Stem of a dial pressure gauge: it joins the pipe, feeds the measuring tube and carries case and movement. Heights are from the spigot's tip.
- Pipe boss: M20 x 1.5, flat washer round a 6 mm spigot 3 mm long; 17 mm spanner.
- Case floor: 0.91 mm sheet, inner face at 51.4. Its hole is 25.1 mm across with left and right flats 22.5 apart. The socket enters from inside, mustn't turn and must seal.
- Tube: flat oval 19.05 x 4 mm, long side front to back. It arrives from the left at 66 and ends 3.5 mm left of the axis.
- Carrier plate: 3.04 mm thick, back face 3.2 mm in front of the axis, lower edge at 78. Two M3 x 8 screws at 84, 6 mm either side.
- Passage at least 2.5 mm; the inlet takes an M4 restrictor.
- 660 kPa; water or gas to 100 °C with chloride. No copper, solder or rubber.
- 10,000 a year.

Chloride and the ban on solder lead to 316L with welded joints. Most of the shape is round, so it is turned from bar, then drilled and milled.

- The 22 mm shank passes the case hole. Above it the 25 mm head has two flats 22.4 apart, which key it in the hole. Their shoulders, 1.3 mm deep, sit on the wall and set the height before welding.
- The bore is 3.3 mm, the tapping size for M4, so one drill also prepares the restrictor's thread. A 3 mm cross hole leads to the tube.
- The tube sits in a pocket 19.15 x 4.1 mm and 2 mm deep. A flat pad is milled round it, so the seam lies open all round for the weld.
- A ledge at 78 carries the plate, so its two screws only clamp. They reach 5 mm into threads 6.5 mm deep.
- A 2 mm relief ends the M20 thread.

CAD program (OpenSCAD, mm):

```openscad
// Socket.

$fn = 96;

CENTRE_H = 124;
SOCKET_Z = -19.5;
SHEET = 0.76;
CASE_T = 0.91;
CARRIER_T = 3.04;
THREAD_D = 20;
THREAD_FROM = 5;
THREAD_TO = 21;
SPIGOT_D = 6;
SPIGOT_H = 3;
NECK_D = 17.5;
SHANK_D = 22;
SHANK_FROM = 23;
FLATS = 17;
FLATS_TO = 40;
HEAD_D = 25;
HEAD_FROM = 49.5;
KEY_FLATS = 22.4;
SOCKET_H = 90;
SEAT_FROM = 78;
SEAT_TAP = 6.5;
SEAT_DRILL = 8.5;
BORE_D = 3.3;
PORT_D = 3;
INLET_D = 4;  // the inlet is tapped M4 for a restrictor, which is an option
INLET_TAP = 8;
PAD_X = -5.5;  // flat pad with an oval pocket for the tube
PAD_L = 16;
POCKET_DEPTH = 2;
WELD_PLAY = 0.1;
SOCKET_FLAT = 73.5;
TUBE_R = 58;
TUBE_W = 4;
TUBE_H = 19.05;
POST_L = 12.5;
CARRIER_SCREWS = [[-6, -40], [6, -40]];
CARRIER_Z = -SHEET - POST_L - CARRIER_T;
PORT_H = CENTRE_H - TUBE_R;
POCKET_X = PAD_X + POCKET_DEPTH;
KEY_TO = CENTRE_H - SOCKET_FLAT + CASE_T;
eps = 0.01;

CHAMFER = (THREAD_D - NECK_D) / 2;
// Half section (r, z)
SOCKET = [
    [0, 0], [SPIGOT_D / 2 - 0.3, 0], [SPIGOT_D / 2, 0.3], [SPIGOT_D / 2, SPIGOT_H],
    [NECK_D / 2 - 0.3, SPIGOT_H], [NECK_D / 2, SPIGOT_H + 0.3], [NECK_D / 2, THREAD_FROM],
    [THREAD_D / 2, THREAD_FROM + CHAMFER], [THREAD_D / 2, THREAD_TO - CHAMFER],
    [NECK_D / 2, THREAD_TO], [NECK_D / 2, SHANK_FROM],
    [SHANK_D / 2 - 0.5, SHANK_FROM], [SHANK_D / 2, SHANK_FROM + 0.5], [SHANK_D / 2, HEAD_FROM],
    [HEAD_D / 2, HEAD_FROM], [HEAD_D / 2, SOCKET_H], [0, SOCKET_H]
];

seat = CARRIER_Z - SOCKET_Z;

// Cutter for two flats, square to x
module flats(across, start, end) {
    for (side = [-1, 1])
        translate([side * (across + SHANK_D) / 2, 0, (start - eps + end) / 2])
            cube([SHANK_D, SHANK_D, end - start + eps], center = true);
}

module slot(length, width) {
    hull()
        for (side = [-1, 1])
            translate([side * (length - width) / 2, 0])
                circle(d = width);
}

module socket() {
    difference() {
        rotate_extrude() polygon(SOCKET);

        // Spanner flats; then two that key the head in the case, and whose shoulders sit on its wall
        flats(FLATS, SHANK_FROM, FLATS_TO);
        flats(KEY_FLATS, HEAD_FROM, KEY_TO);

        // carrier seat and ledge
        translate([-HEAD_D / 2 - 1, -seat - HEAD_D, SEAT_FROM])
            cube([HEAD_D + 2, HEAD_D, HEAD_D]);

        // the pad lays the tube's seam open all round
        translate([PAD_X - HEAD_D / 2, 0, PORT_H])
            cube([HEAD_D, HEAD_D + 1, PAD_L], center = true);
        translate([PAD_X - eps, 0, PORT_H])
            rotate([90, 0, 90])
                linear_extrude(POCKET_DEPTH + eps)
                    slot(TUBE_H + WELD_PLAY, TUBE_W + WELD_PLAY);

        for (hole = [[INLET_D, INLET_TAP], [BORE_D, PORT_H + 2]])
            translate([0, 0, -eps])
                cylinder(d = hole[0], h = hole[1] + eps);
        translate([POCKET_X - eps, 0, PORT_H])
            rotate([0, 90, 0])
                cylinder(d = PORT_D, h = -POCKET_X + eps);

        // M3 for the carrier
        for (hole = [[3, SEAT_TAP], [2.5, SEAT_DRILL]], p = CARRIER_SCREWS)
            translate([p[0], -seat - eps, CENTRE_H + p[1]])
                rotate([-90, 0, 0])
                    cylinder(d = hole[0], h = hole[1] + eps);
    }
}

socket();
```
